This part holds power electrics beside the batteries in a mulcher's steel box. Datum: x back from the front wall, y right from the middle, z up from the battery shelf.

- Front wall: 6.6 mm holes at y 192, z 49 and 129.
- Shelf: M6 stud at x 114, y 188, shared with the battery strap's foot above.
- Room: batteries to y 165, right wall y 274, rear wall x 230, tool tray z 177. At y 206 to 230 the tray's tabs hang down to z 155; with their screws they reach 7 mm in from the front wall and 9 mm from the rear one.
- A fan, 60 x 60 mm, reaches 38 mm in from the right wall at x 122, z 124.
- To carry, each on two M4 screws: two motor drivers (76 x 122 mm, 32 high, 110 pitch) in the fan's air; a contactor (46 x 76, 34 high). Also two fuses (30 x 76, 26 high over the middle 52 mm and 2 mm at the ends) and a fuse box with its relay (30 x 76, 30 high), reached from above. These four have 64 pitch, and the box has a 40 x 22 mm skirt below.
- 1.4 kg in all, shaken by a diesel. 300 a year.

One folded sheet can carry everything and go in already wired. I use 3 mm S235, with its outer face at y 208. That leaves 66 mm to the wall: 32 for the drivers and the rest for cables.

The drivers stand at x 44 and 191, with the fan between them and the contactor below it. Two tabs 76 mm wide are folded at the top, at z 145, so the fuses end 6 mm under the tray and the fuse box's relay 2 mm. One turns inward over the gap beside the batteries. The other turns outward to 1 mm from the wall and has a 42 x 24 mm opening for the fuse box's skirt. The space between the tabs leaves the fan free.

A front flange meets the wall, and a 50 mm foot goes under the strap on its stud. Nobody can hold a nut behind the plate once it is in, so its holes take pressed-in nuts where there is room for them: five M4 and two M6.

The other seven M4 holes sit too near an edge for that. The six on the tabs are 6 mm from a tab's end, and the contactor's lower one is 6 mm from the foot's bend; such a nut needs about 7 mm, or the edge bulges and the hole is pulled out of round. So these seven holes are 3.3 mm, not 5.4, and are tapped M4 in the sheet itself, after folding. Its 3 mm hold four turns of the thread.

The part in FreeCAD (millimetres):

```python
"""Right gear plate. The origin is the machine's: the brief's datum, on the inner face of the front wall (the bulkhead), lies at x 167, y 0, z 331."""

import FreeCAD as App
import Part
from FreeCAD import Vector

SIDES = (-1, 1)  # left, right
CLEAR = {4: 4.5, 6: 6.6, 8: 9, 10: 11, 12: 13, 16: 16.5, 20: 20.5}  # holes for bolts
CLINCH = {4: (5.4, 7.9, 2), 6: (8.7, 11, 4)}  # self-clinching nuts: hole, body, its height
TAP_DRILL = 3.3  # M4, tapped in the sheet after folding, where a clinching nut would sit too near an edge
WALL_T = 4
PAN_T = 3
BULKHEAD_T = 5
TUB_Y = 278
TUB_IN = TUB_Y - WALL_T
BOX_FRONT = 162
SHELF_Z = 331
SHELF_Y = 170
BATTERY_X = 281
STRAP_STUD_Y = 188
GEAR_Y, GEAR_REAR, GEAR_TOP, GEAR_FLANGE, GEAR_FOOT = 208, 396, 476, 30, 50  # a plate each side of the batteries carries the electrics
GEAR_SCREWS = [(s * 192, z) for s in SIDES for z in (380, 460)]  # y, z in the bulkhead
DRIVER_X = (211, 358)
DRIVER_Z = 403
DRIVER_PITCH = 110
CONTACTOR_AT = (284, 375)
SMALL_PITCH = 64
STARTER_FUSE_AT, FUSE_AT, FUSE_BOX_AT, FUSE_TAB = (214, 187), (358, 225), (358, 256), 76  # x, y on the right plate's two tabs, under the tray
FUSE_SKIRT = (40, 22, 16)  # the fuse box's wires come up through it


def bent(line, t, r):
    """The section of a sheet folded once, square: its outer face runs through the three corners of line, the metal lies inside the bend; r is the inside radius."""
    a, b, c = (Vector(*p) for p in line)
    u, v = (a - b).normalize(), (c - b).normalize()
    run = r + t
    centre = b + (u + v) * run
    middle = (u + v).normalize()
    outer = (b + u * run, centre - middle * run, b + v * run)
    inner = (b + v * run + u * t, centre - middle * r, b + u * run + v * t)
    edges = [
        Part.LineSegment(a, outer[0]),
        Part.Arc(*outer),
        Part.LineSegment(outer[2], c),
        Part.LineSegment(c, c + u * t),
        Part.LineSegment(c + u * t, inner[0]),
        Part.Arc(*inner),
        Part.LineSegment(inner[2], a + v * t),
        Part.LineSegment(a + v * t, a),
    ]
    return Part.Face(Part.Wire([e.toShape() for e in edges]))


def spot(at, y):
    return Vector(at[0], y, at[1])


def rod(a, b, d):
    run = b - a
    return Part.makeCylinder(d / 2, run.Length, a, run)


RIGHT_GEAR_HOLES = [(x, DRIVER_Z + a * DRIVER_PITCH / 2) for x in DRIVER_X for a in SIDES] + [(CONTACTOR_AT[0], CONTACTOR_AT[1] + a * SMALL_PITCH / 2) for a in SIDES]
CONTACTOR_LOW = (CONTACTOR_AT[0], CONTACTOR_AT[1] - SMALL_PITCH / 2)  # close to the foot's bend
FUSE_HOLES = [(x + a * SMALL_PITCH / 2, y) for x, y in (STARTER_FUSE_AT, FUSE_AT, FUSE_BOX_AT) for a in SIDES]
STRAP_STUDS = [(BATTERY_X, s * STRAP_STUD_Y) for s in SIDES]


def gear_plate():
    """On the right. Its flange is screwed to the bulkhead, and its foot lies under the battery strap's."""
    t, front, low = PAN_T, BOX_FRONT + BULKHEAD_T, SHELF_Z + 2 * PAN_T
    plate = bent([(front, GEAR_Y - GEAR_FLANGE, low), (front, GEAR_Y, low), (GEAR_REAR, GEAR_Y, low)], t, t).extrude(Vector(0, 0, GEAR_TOP - 2 * t - low))
    x = BATTERY_X - GEAR_FOOT / 2
    foot = bent([(x, GEAR_Y, low + t), (x, GEAR_Y, SHELF_Z), (x, SHELF_Y, SHELF_Z)], t, t).extrude(Vector(GEAR_FOOT, 0, 0))
    holes = [rod(Vector(front, y, z), Vector(front + t, y, z), CLINCH[6][0]) for y, z in GEAR_SCREWS[2:]]
    holes.append(Part.makeCylinder(CLEAR[6] / 2, t, Vector(*STRAP_STUDS[1], SHELF_Z)))
    return plate.fuse(foot).removeSplitter().cut(holes)


t, knee = PAN_T, GEAR_TOP - 3 * PAN_T
tabs = []
for (x, _), line in ((STARTER_FUSE_AT, [(SHELF_Y, GEAR_TOP), (GEAR_Y, GEAR_TOP), (GEAR_Y, knee)]), (FUSE_AT, [(GEAR_Y - t, knee), (GEAR_Y - t, GEAR_TOP), (TUB_IN - 1, GEAR_TOP)])):
    tabs.append(bent([(x - FUSE_TAB / 2, y, z) for y, z in line], t, t).extrude(Vector(FUSE_TAB, 0, 0)))
plate = gear_plate().fuse(tabs).removeSplitter()

holes = [rod(spot(at, GEAR_Y), spot(at, GEAR_Y - t), TAP_DRILL if at == CONTACTOR_LOW else CLINCH[4][0]) for at in RIGHT_GEAR_HOLES]
holes += [Part.makeCylinder(TAP_DRILL / 2, t, Vector(x, y, GEAR_TOP - t)) for x, y in FUSE_HOLES]  # M4
length, width = FUSE_SKIRT[0] + 2, FUSE_SKIRT[1] + 2
skirt = Part.makeBox(length, width, t, Vector(FUSE_BOX_AT[0] - length / 2, FUSE_BOX_AT[1] - width / 2, GEAR_TOP - t))
holes.append(skirt.makeFillet(2, [e for e in skirt.Edges if e.BoundBox.ZLength > t / 2]))

result = plate.cut(holes)
Part.show(result)
```
